The front of a rental robot needs a coloured field for the hirer's print, large enough to notice across a hall. It goes on a painted ABS body that is straight vertically from 488 to 710 mm above the floor, where a sensor begins. Across, the body is crowned to a radius of 1,000 mm out to 114 mm either side of centre, then turns back round corners of 36 mm radius, which end 140 mm from centre. Cleaners wipe it with peroxide solution. Fit one per robot, 150 a year.

The field is 250 mm wide as seen from the front and 116 mm high, from 548 to 664 mm above the floor. That leaves 46 mm below the sensor. The width carries it about 11 mm round each corner, so the colour does not stop short on the front face.

PET film stands wiping with peroxide. At 0.3 mm it follows the 36 mm corner with a surface strain of 0.15 / 36 = 0.4%, so it can be laid warm without a forming tool. The corners are the only tight bends, and because the body is straight vertically, the film never has to stretch in two directions.

It is laser-cut as a plain rectangle, about 251 mm long when flat, and bonded with a 0.15 mm adhesive layer.

The part in FreeCAD (millimetres):

```python
"""Label. Its lower edge, 548 above the floor, lies at z = 0; the body's front faces +y."""

import math
import FreeCAD as App
import Part
from FreeCAD import Vector

BOND = 0.15  # glue line


def polar(r, angle):
    return Vector(r * math.cos(math.radians(angle)), r * math.sin(math.radians(angle)), 0)


BODY_R = 180
CROWN_R, CROWN_X, CORNER_R, FLANK = 1000, 114, 36, 58
LABEL_W = 250
LABEL_H = 116
LABEL_T = 0.3
CROWN_TURN = math.degrees(math.asin(CROWN_X / CROWN_R))
CORNER = Vector(0, BODY_R - CROWN_R, 0) + polar(CROWN_R - CORNER_R, 90 - CROWN_TURN)


def body_section(inset):
    """The body's level section: a crown, two round corners and two flanks."""
    a = CORNER + polar(CORNER_R - inset, 90 - CROWN_TURN)
    middle = CORNER + polar(CORNER_R - inset, 90 - (CROWN_TURN + FLANK) / 2)
    b = CORNER + polar(CORNER_R - inset, 90 - FLANK)
    c = b + polar(42, -FLANK)
    right = [a, b, c, Vector(c.x + 35, 0, 0)]
    left = [Vector(-p.x, p.y, 0) for p in right]
    crown = Part.Arc(left[0], Vector(0, BODY_R - inset, 0), a).toShape()
    right_corner = Part.Arc(a, middle, b).toShape()
    left_corner = Part.Arc(left[1], Vector(-middle.x, middle.y, 0), left[0]).toShape()
    flanks = Part.makePolygon(right[1:] + left[:0:-1])
    return Part.Face(Part.Wire([crown, right_corner] + flanks.Edges + [left_corner]))


outer, inner = body_section(-BOND - LABEL_T), body_section(-BOND)
height = Vector(0, 0, LABEL_H)
front = Part.makeBox(LABEL_W, 30, LABEL_H, Vector(-LABEL_W / 2, BODY_R - 15, 0))
part = outer.extrude(height).common(front).cut(inner.extrude(height))

result = part
Part.show(result)
```
